Where the supply cable of a pool robot enters the top of its lid, a cover must carry the cable's rubber sleeve and take the pull when someone drags the robot in by the cable: 100 N, straight up. It stands on a flat crown 46 by 54 mm, over an opening of 22.5 by 17 mm. On the crown's centreline, 15 mm to each side of the cable's axis, are bosses for 2.9 mm screws, driven from outside. The sleeve buttons into a 17 mm hole through a 2 mm wall; behind that wall it has a 19.4 mm flange, a 19 mm steel shim and a clamp that reaches 9.7 mm from the axis, and its tail ends 14 mm below the wall's outer face. The 9 mm cable comes out of a bend below and runs upright only from 14 mm above the crown. Expect sun and chlorinated water. Yearly need: 20,000.

The cable sets the height. It is upright from 14 mm above the crown and the sleeve's tail needs 14 mm more, so the dome is 28 mm high. It is moulded in ASA, which stands the sun, as a round shell 38 mm across the foot and 26 at the top with 2 mm walls, and just over 1.5 mm round the screws' notches.

A pull goes from the shim through the sleeve's flange into the rim of the 17 mm hole. The shim overlaps that rim by 1 mm all round, 56 mm², so 100 N gives 1.8 MPa.

The two screws stand in notches cut into the dome's flanks, which keeps them within its outline and within reach of a screwdriver. Under each head the foot is 3.5 mm thick and carries 50 N. The notches widen upward and the hollow opens at the foot, so the mould opens straight.

The part in FreeCAD (millimetres):

```python
"""Cable dome."""

from math import radians, tan

import FreeCAD as App
import Part
from FreeCAD import Vector

DRAFT, LEAST_DRAFT = 1, 0.55
PASS = {2.9: 3.3, 3.5: 3.9, 4.2: 4.6}
CABLE_DOME_D = 38
CABLE_DOME_H = 28
SLEEVE_NECK = 17
CABLE_DOME_SCREWS, CABLE_DOME_FOOT = (-15, 15), 3.5


def rounded_rectangle(x0, x1, y0, y1, z, r):
    up = Vector(0, 0, 1)
    return Part.Wire([
        Part.makeLine(Vector(x0 + r, y0, z), Vector(x1 - r, y0, z)),
        Part.makeCircle(r, Vector(x1 - r, y0 + r, z), up, 270, 360),
        Part.makeLine(Vector(x1, y0 + r, z), Vector(x1, y1 - r, z)),
        Part.makeCircle(r, Vector(x1 - r, y1 - r, z), up, 0, 90),
        Part.makeLine(Vector(x1 - r, y1, z), Vector(x0 + r, y1, z)),
        Part.makeCircle(r, Vector(x0 + r, y1 - r, z), up, 90, 180),
        Part.makeLine(Vector(x0, y1 - r, z), Vector(x0, y0 + r, z)),
        Part.makeCircle(r, Vector(x0 + r, y0 + r, z), up, 180, 270),
    ])


def block(x0, x1, y0, y1, z0, z1, r, draft=DRAFT):
    """A rounded box with these sizes at z0, narrowing toward z1; a negative draft widens it."""
    g = -abs(z1 - z0) * tan(radians(draft))
    start = rounded_rectangle(x0, x1, y0, y1, z0, r)
    end = rounded_rectangle(x0 - g, x1 + g, y0 - g, y1 + g, z1, r + g)
    return Part.makeLoft([start, end], True, True)


def hole(d, z0, z1, at=(0, 0)):
    return Part.makeCylinder(d / 2, z1 - z0, Vector(*at, z0))


def cored(d, z0, z1, at=(0, 0)):
    """A moulded screw hole whose pin comes from z0; it has the diameter d halfway along."""
    h = z1 - z0
    g = h * tan(radians(LEAST_DRAFT)) / 2
    return Part.makeCone(d / 2 + g, d / 2 - g, h, Vector(*at, z0))


def both_ends(solid):
    return [solid, solid.mirror(Vector(0, 0, 0), Vector(0, 1, 0))]


def cable_dome_body(wall=0):
    r, top = CABLE_DOME_D / 2 - wall, CABLE_DOME_H - wall
    start, end = Vector(0, r, 0), Vector(0, 13 - 0.6 * wall, top)
    # the side leaves the foot along (-0.04, 1), so its centre lies square to that
    inward = Vector(0, -1, -0.04).normalize()
    chord = end - start
    radius = chord.dot(chord) / (2 * chord.dot(inward))
    centre = start + inward * radius
    middle = centre + ((start + end) * 0.5 - centre).normalize() * radius
    side = Part.Arc(start, middle, end).toShape()
    rest = Part.makePolygon([end, Vector(0, 0, top), Vector(0, 0, 0), start])
    profile = Part.Face(Part.Wire([side] + rest.Edges))
    return profile.revolve(Vector(0, 0, 0), Vector(0, 0, 1), 360)


def dome_notches(grow=0):
    """Room for the heads of the dome's screws; grown, the walls round it."""
    r, y = 3 + grow, CABLE_DOME_SCREWS[1]
    return both_ends(block(-r, r, y - r, y + 12, 0 if grow else CABLE_DOME_FOOT, CABLE_DOME_H + 1, r - 0.1, -DRAFT))


part = cable_dome_body()
rim = [e for e in part.Edges if isinstance(e.Curve, Part.Circle) and e.CenterOfMass.z > CABLE_DOME_H - 0.01]
part = part.makeFillet(2, rim)
part = part.cut(cable_dome_body(2).cut(dome_notches(1.5)))
part = part.cut(dome_notches())
part = part.cut([cored(PASS[2.9], 0, CABLE_DOME_FOOT, (0, y)) for y in CABLE_DOME_SCREWS] + [hole(SLEEVE_NECK, CABLE_DOME_H - 3, CABLE_DOME_H)])

result = part.removeSplitter()
Part.show(result)
```
